The toothed belt of our cutter's rail has to be tightened at its idler. Your part carries the idler and moves in the rail's channel.

Measure inward from the rail's end face, up from the channel's floor, and sideways from the belt loop's centre line.

- Channel walls: 27 mm to one side, 24 mm to the other.
- Idler: axis 55 mm in, rim 42 mm across, underside 7 mm above the floor. It turns on a pin whose foot, 12 mm across, stands on your part, held by an M5 screw from above.
- Belt pull: 260 N inward, 17 mm above the floor.
- Adjusting screw: M6, on the centre line 17 mm up. Its head bears on a plate across the rail's end, its tip reaches 26 mm in, and a lock nut runs on it.
- Hold-down: two M4 threads in the floor, 85 mm in, 9 mm to each side.
- Travel: at least 5 mm outward.

300 a year, dry and dusty.

The idler leaves 7 mm above the floor, so the base can be 6 mm thick with 1 mm to spare. That thickness also gives the M5 and M6 screws full threads without nuts or inserts.

The part is an angle of 6 mm S235, laser-cut, bent once, drilled for the M6 thread, tapped and zinc-plated. That hole can't be laser-cut with the others: its edge lies 2.5 mm from the bend, which would pull it oval. The base is 44 mm wide and 86 mm long and clears both channel walls. Its outer end turns up 30 mm to take the adjusting screw at 17 mm, the height of the belt's pull, so the two forces don't tip the slide.

They do bend the base: 260 N × 14 mm over a 39 mm section beside the pin's hole gives 3,640 / 234 = 16 MPa. Thickness therefore follows from the threads, not the load.

Two slots, 4.5 mm wide, let the slide move 6 mm outward under the hold-down screws.

CAD program (build123d, mm):

```python
"""Tension slide.

X counts outward from the rail's end face, so places inward are negative.
The belt loop's centre line lies at y = 28, the channel's floor at z = -29.
"""

from math import radians, tan
from typing import NamedTuple
from build123d import *

RIGHT = (1, 0, 0)
UP = (0, 0, 1)
SIDES = (-1, 1)
PITCH = {3: 0.5, 4: 0.7, 5: 0.8, 6: 1, 8: 1.25, 10: 1.5, 12: 1.75}  # ISO 261, coarse
CLEARANCE = {3: 3.4, 4: 4.5, 5: 5.5, 6: 6.6, 8: 9, 10: 11}  # ISO 273, medium
DRILL_POINT = 118


class Holes(NamedTuple):
    """Like holes that enter a face at points; out is that face's normal."""
    points: list
    out: tuple
    d: float
    depth: float
    blind: bool = False
    thread: bool = False
    reamed: bool = False
    sink: float = 0
    counterbore: tuple = ()

    @property
    def drill_d(self):
        return round(self.d - PITCH[self.d] + 0.01, 1) if self.thread else self.d

    @property
    def drill_depth(self):
        return self.depth + 2.5 * PITCH[self.d] if self.thread and self.blind else self.depth


class Sheet(NamedTuple):
    """A folded piece. Its base lies on plane, within box (x0, y0, x1, y1); a flange is side: (height, from, to), downward if negative."""
    plane: Plane
    t: float
    r: float
    box: tuple
    flanges: dict

    @property
    def flat(self):
        """The base as far as it stays flat."""
        return tuple(edge + way * (self.r + self.t) * (side in self.flanges) for edge, way, side in zip(self.box, (1, 1, -1, -1), ("-x", "-y", "+x", "+y")))

    def span(self, side):
        """Where the bend of that side begins and ends."""
        x0, y0, x1, y1 = self.flat
        whole = (y0, y1) if "x" in side else (x0, x1)
        return tuple(w if given is None else given for w, given in zip(whole, (*self.flanges[side][1:], None, None)))

    def ears(self, side):
        """How far that flange reaches past each end of its bend, to close a corner to a seam."""
        neighbours = ("-y", "+y") if "x" in side else ("-x", "+x")
        return [(self.r - 0.1) * (neighbour in self.flanges and reach in self.flat) for neighbour, reach in zip(neighbours, self.span(side))]


def tapped(points, out, m, depth, blind=True):
    return Holes(points, out, m, depth, blind=blind, thread=True)


def cleared(points, out, m, depth, **more):
    return Holes(points, out, CLEARANCE[m], depth, **more)


BEAM_H = 42
BEAM_FLOOR = 5
BEAM_TOP = 8
BEAM_UNDER = BEAM_TOP - BEAM_H
FLOOR_Z = BEAM_UNDER + BEAM_FLOOR
BELT_Z = -12
PULLEY_Y = 28
IDLER_X = -55
SLIDE_T = 6
SLIDE_W = 44
SLIDE_PLAY = 6
SLIDE = Sheet(Plane.XY.offset(FLOOR_Z), SLIDE_T, SLIDE_T, (-100, PULLEY_Y - SLIDE_W / 2, -14, PULLEY_Y + SLIDE_W / 2), {"+x": (30,)})
SLIDE_SLOTS = cleared([(-85, PULLEY_Y + s * 9, FLOOR_Z + SLIDE_T) for s in SIDES], UP, 4, SLIDE_T)
SLIDE_PIN_THREAD = tapped([(IDLER_X, PULLEY_Y, FLOOR_Z + SLIDE_T)], UP, 5, SLIDE_T, blind=False)
SLIDE_JACK_THREAD = tapped([(SLIDE.box[2], PULLEY_Y, BELT_Z)], RIGHT, 6, SLIDE_T, blind=False)
HANGING = (Align.CENTER, Align.CENTER, Align.MAX)


def at(point, out=UP):
    return Plane(point, z_dir=out).location


def seats(holes, lift=0):
    """Where the screws of these holes sit, lift above the face."""
    return [at(Vector(p) + Vector(holes.out) * lift, holes.out) for p in holes.points]


def drill(*groups):
    """Cuts these holes into the piece that is being built."""
    for holes in groups:
        with Locations(*seats(holes)):
            Cylinder(holes.d / 2, holes.depth, align=HANGING, mode=Mode.SUBTRACT)
            if holes.sink:
                Cone(holes.d / 2, holes.sink / 2, (holes.sink - holes.d) / 2, align=HANGING, mode=Mode.SUBTRACT)
            if holes.counterbore:
                Cylinder(holes.counterbore[0] / 2, holes.counterbore[1], align=HANGING, mode=Mode.SUBTRACT)
            if holes.blind:
                Cylinder(holes.drill_d / 2, holes.drill_depth, align=HANGING, mode=Mode.SUBTRACT)
                with Locations((0, 0, -holes.drill_depth)):
                    Cone(0, holes.drill_d / 2, holes.drill_d / 2 / tan(radians(DRILL_POINT / 2)), align=HANGING, mode=Mode.SUBTRACT)


def outline(points, plane=Plane.XY):
    """A sketch through points; a third number rounds that corner."""
    with BuildSketch() as sketch:
        Polygon(*[p[:2] for p in points], align=None)
        for x, y, radius in (p for p in points if len(p) > 2):
            fillet(sketch.vertices().sort_by_distance((x, y, 0))[0], radius)
    face = sketch.face()
    return plane * (face if face.normal_at().Z > 0 else -face)


def fold(sheet):
    """Adds the base and the flanges of a folded piece."""
    t, r, (x0, y0, x1, y1) = sheet.t, sheet.r, sheet.flat
    extrude(outline([(x0, y0), (x1, y0), (x1, y1), (x0, y1)], sheet.plane), t)
    for side, (height, *_) in sheet.flanges.items():
        along_y, out, up = "x" in side, -1 if "-" in side else 1, 1 if height > 0 else -1
        root, (start, end) = dict(zip(("-x", "-y", "+x", "+y"), sheet.flat))[side], sheet.span(side)
        ears, level = sheet.ears(side), t * (up < 0)

        def spot(u, v, w):
            return sheet.plane.from_local_coords((root + out * u, v, level + up * w) if along_y else (v, root + out * u, level + up * w))

        section = Face(Wire.make_polygon([spot(0, start, 0), spot(0, end, 0), spot(0, end, t), spot(0, start, t)]))
        hinge = (spot(1, 0, 0) - spot(0, 0, 0)).cross(spot(0, 0, 1) - spot(0, 0, 0))
        revolve(section, Axis(spot(0, start, r + t), hinge), 90)
        wall = Face(Wire.make_polygon([spot(r, v, w) for v, w in ((start - ears[0], r + t), (end + ears[1], r + t), (end + ears[1], abs(height)), (start - ears[0], abs(height)))]))
        extrude(wall, t, dir=spot(1, 0, 0) - spot(0, 0, 0))


with BuildPart() as slide:
    fold(SLIDE)
    with BuildSketch(SLIDE.plane):
        with Locations(*[p[:2] for p in SLIDE_SLOTS.points]):
            SlotCenterToCenter(2 * SLIDE_PLAY, SLIDE_SLOTS.d)
    extrude(amount=SLIDE_T, mode=Mode.SUBTRACT)
    drill(SLIDE_PIN_THREAD, SLIDE_JACK_THREAD)

result = slide.part
```
